A 1.7 kg servo motor in a robot's wrist drives a toothed belt and must be adjustable by 1.5 mm either way along it. The motor stands in an opening of the cast fork, 72 mm along the belt and 66 across. From the motor's axis on the fork's outer face: four M5 threads in the fork at ±19 along and ±39.5 across; cover screws at ±54 across, whose gasket needs 7 mm radius; and the rest of the cover's gasket from 56 mm radius outward. The motor's flange is 8 mm thick, with a 50 mm pilot 3 high and four M5 holes on a 70 circle at 45°. The belt pulls with up to 250 N, pretension included. Annual quantity: 1,200.

The motor can't be screwed straight to the fork and still slide, so it hangs on a plate that slides for it. The plate is 72 by 96 mm and bridges the opening across the belt, where the fork has its threads.

Four slots, 5.5 wide with 3 mm between their end centres, give the ±1.5 mm along the belt. The motor is screwed to the plate from behind: M5×14 screws pass its 8 mm flange and fill 6 of the plate's 6.35 mm, without standing out. A 50.3 mm hole locates the pilot.

Square corners would reach 60 mm from the axis and foul the gasket at 56. With a 16 mm radius they stay within 55, even at the end of the travel. Two round notches, of 9 mm radius, clear the cover screws.

The outline, slots and notches are laser cut from S235; only the four threads need a drill and tap. The plate is tumbled and zinc plated.

The model, in build123d:

```python
"""J5 motor plate."""

import math
from dataclasses import dataclass
from build123d import *

LEAD = 0.5  # lead-in chamfer of seats and spigots
PITCH = {3: 0.5, 4: 0.7, 5: 0.8, 6: 1, 8: 1.25, 10: 1.5, 12: 1.75, 32: 1.5}
FINE_PITCH = 1  # of fine threads; this plate has none
CLEARANCE = {3: 3.4, 4: 4.5, 5: 5.5, 6: 6.6, 8: 9, 10: 11, 12: 13.5}
DRILL_POINT, JIG_POINT = 140, 118
CENTRE = ((0, 0),)


@dataclass(frozen=True)
class Servo:
    """A servo motor with brake and encoder: flange face at z = 0, shaft along +z."""
    frame: float
    length: float
    flange: float
    pilot: float
    pilot_high: float
    circle: float
    screw: int
    shaft: int
    shaft_end: float
    end_screw: int
    watts: int
    torque: float
    top_rpm: int
    grams: int


M60 = Servo(60, 120, 8, 50, 3, 70, 5, 14, 30, 5, 400, 1.27, 5000, 1700)
HEEL_R = 60
MOTOR_PLATE, MOTOR_PLATE_SCREWS, TENSION = (72, 96, 6.35), (38, 79), 3


def on(plane, x=0, y=0, z=0):
    return plane.from_local_coords((x, y, z))


def polar(radius, degrees, about=(0, 0)):
    return about[0] + radius * math.cos(math.radians(degrees)), about[1] + radius * math.sin(math.radians(degrees))


def ring(count, circle, start=0):
    return [polar(circle / 2, start + 360 * k / count) for k in range(count)]


def corners(wide, high, about=(0, 0)):
    return [(about[0] + a * wide / 2, about[1] + b * high / 2) for a in (-1, 1) for b in (-1, 1)]


@dataclass
class Cut:
    """Round holes square to a plane, from the height of their mouth to that of their floor.

    kind: "bore" (an H7 seat), "ream" (an H7 pin hole), "pocket", "spot" (a seat for a head), "drill", "tap",
    "slot" (milled from the first spot to the second).
    """
    name: str
    kind: str
    plane: Plane
    d: float
    mouth: float
    floor: float
    spots: tuple = CENTRE
    fine: bool = False
    point: float = DRILL_POINT

    @property
    def pitch(self):
        return FINE_PITCH if self.fine else PITCH[self.d]

    @property
    def depth(self):
        return abs(self.mouth - self.floor)

    @property
    def way(self):
        return self.plane.z_dir * math.copysign(1, self.mouth - self.floor)

    @property
    def points(self):
        return [on(self.plane, *spot, self.mouth) for spot in self.spots]

    @property
    def drilled(self):
        """Diameter of the drill, its full depth, and the depth of its point."""
        d, deep = self.d, self.depth
        if self.kind == "tap":
            d, deep = round(self.d - self.pitch + 0.01, 1), deep + 2 * self.pitch
        if self.kind == "ream":
            d, deep = self.d - (0.2 if self.d < 13 else 0.5), deep + (0 if self.point == JIG_POINT else 0.5)
        return d, deep, deep + d / 2 / math.tan(math.radians(self.point / 2))

    @property
    def profile(self):
        r, (d, deep, point) = self.d / 2, self.drilled
        mouth = [(r + LEAD, 0), (r, -LEAD)] if self.kind in ("bore", "ream") else [(r, 0)]
        if self.kind in ("tap", "ream"):
            return [(0, 0), *mouth, (r, -self.depth), *[(d / 2, -z) for z in sorted({self.depth, deep})], (0, -point)]
        return [(0, 0), *mouth, (r, -self.depth), (0, -point if self.kind == "drill" else -self.depth)]


MOTOR_PLATE_CUTS = [Cut("M5 threads", "tap", Plane.XY, 5, MOTOR_PLATE[2], -2, ring(4, M60.circle, 45))]


def outline(plane, points):
    """A polygon; a third number rounds that corner."""
    with BuildSketch(plane) as sketch:
        Polygon(*[point[:2] for point in points], align=None)
        for x, y, *radius in points:
            if radius:
                fillet(sketch.vertices().sort_by_distance((x, y, 0))[0], radius[0])
    return sketch.sketch


def oblong(plane, long, wide):
    with BuildSketch(plane) as sketch:
        SlotOverall(long, wide)
    return sketch.sketch


def turned(profile, plane=Plane.XY, mode=Mode.ADD):
    """Revolves a half section of (radius, height) about the plane's normal."""
    section = outline(Plane(plane.origin, plane.x_dir, -plane.y_dir), profile)
    return revolve(section, Axis(plane.origin, plane.z_dir), mode=mode)


def machine(cuts):
    """Takes the holes out of the piece that is being built."""
    tools = []
    for cut in cuts:
        if cut.kind == "slot":
            start, end = cut.points
            tools.append(extrude(oblong(Plane((start + end) / 2, end - start, cut.way), (end - start).length + cut.d, cut.d), -cut.depth, mode=Mode.PRIVATE))
        else:
            tool = turned(cut.profile, mode=Mode.PRIVATE)
            tools += [Plane(point, z_dir=cut.way).location * tool for point in cut.points]
    if tools:
        add(tools, mode=Mode.SUBTRACT)


wide, high, thick = MOTOR_PLATE
with BuildPart() as plate:
    with BuildSketch():
        RectangleRounded(wide, high, 16)
        Circle(M60.pilot / 2 + 0.15, mode=Mode.SUBTRACT)
        with Locations(*corners(*MOTOR_PLATE_SCREWS)):
            SlotCenterToCenter(TENSION, CLEARANCE[5], mode=Mode.SUBTRACT)
        with Locations((0, HEEL_R - 6), (0, 6 - HEEL_R)):
            Circle(9, mode=Mode.SUBTRACT)
    extrude(amount=thick)
    machine(MOTOR_PLATE_CUTS)

result = plate.part
```
